- Closes the tail side of a drone's electronics box, between two 3 mm plates 44 mm apart.
- Each plate has three slots, 17.4 x 2.3 mm, at -80, 0 and 80 mm from the wall's middle.
- Arm brackets at both ends leave 231 mm free.
- Carries a whip antenna with a 6.35 mm threaded bulkhead at -94 mm, and a 28 mm square stick-on light at +94 mm, both at mid-height. The light's lead has a plug 9.2 mm over its corners, which must pass through the wall behind the light.
- Separate posts carry the load between the plates.
- Joints are bedded in silicone; the outside is hosed down daily.
- 400 a year.

With the posts carrying the load, this is a cover that has to locate itself. I rout it from 2 mm phenolic laminate, which fits the 2.3 mm slots and stands up to fertiliser. It is 230 mm long, half a millimetre short of the bracket at each end, a gap that silicone fills.

Three tabs on each long edge, 16 mm wide and 3 mm high, end flush with the plates' outer faces and need no screws. A round cutter can't leave a sharp corner at a tab's root, and a radius there would hold the wall off the plate. So each root has a relief 4 mm wide and 2.5 mm deep, which the silicone also fills.

The antenna hole is 6.5 mm. The other is 12 mm, enough for the plug, and the light's housing covers it completely.

The model, in build123d:

```python
"""Tail wall."""

import math
from build123d import *

PLATE_T = 3
FRAME_GAP = 44
WALL_L = 230
WALL_T = 2
TAB_L = 16
TAB_XS = (-80, 0, 80)
TAB_RELIEF = 4
WALL_HOLE_X = 94
WALL_HOLE_D = 6.5
STATUS_LEAD_D = 12  # the lead's plug passes the hole, which the status light covers


def sin(a):
    return math.sin(math.radians(a))


def tan(a):
    return math.tan(math.radians(a))


def outline(corners):
    """A sketch from corners (u, v), or (u, v, radius) where they are rounded."""
    points, joints, edges = [Vector(c[0], c[1]) for c in corners], [], []
    for k, (p, c) in enumerate(zip(points, corners)):
        a, b, r = (points[k - 1] - p).normalized(), (points[(k + 1) % len(points)] - p).normalized(), c[2] if len(c) > 2 else 0
        half = a.get_angle(b) / 2
        joints.append((p + a * (r / tan(half)), p + (a + b).normalized() * (r / sin(half) - r), p + b * (r / tan(half))) if r else (p,))
    for this, following in zip(joints, joints[1:] + joints[:1]):
        if len(this) == 3:
            edges.append(Edge.make_three_point_arc(*this))
        if (following[0] - this[-1]).length > 1e-6:
            edges.append(Edge.make_line(this[-1], following[0]))
    face = Face(Wire(edges))
    return face if face.normal_at().Z > 0 else -face


TAIL_HOLES = {WALL_HOLE_D: [(-WALL_HOLE_X, FRAME_GAP / 2)], STATUS_LEAD_D: [(WALL_HOLE_X, FRAME_GAP / 2)]}


def wall_sketch():
    half = [(TAB_L / 2, PLATE_T, 0.5), (TAB_L / 2, -2.5, 1.8), (TAB_L / 2 + TAB_RELIEF, -2.5, 1.8), (TAB_L / 2 + TAB_RELIEF, 0, 0.5)]
    tab = [(-u, v, r) for u, v, r in reversed(half)] + half
    edge = [(-WALL_L / 2, 0, 0.5), *[(x + u, v, r) for x in TAB_XS for u, v, r in tab], (WALL_L / 2, 0, 0.5)]
    return outline([(u, -v, r) for u, v, r in edge] + [(u, FRAME_GAP + v, r) for u, v, r in reversed(edge)])


with BuildPart() as part:
    extrude(wall_sketch(), WALL_T / 2, both=True)
    for d, places in TAIL_HOLES.items():
        with Locations(*places):
            Hole(d / 2)

result = part.part
```
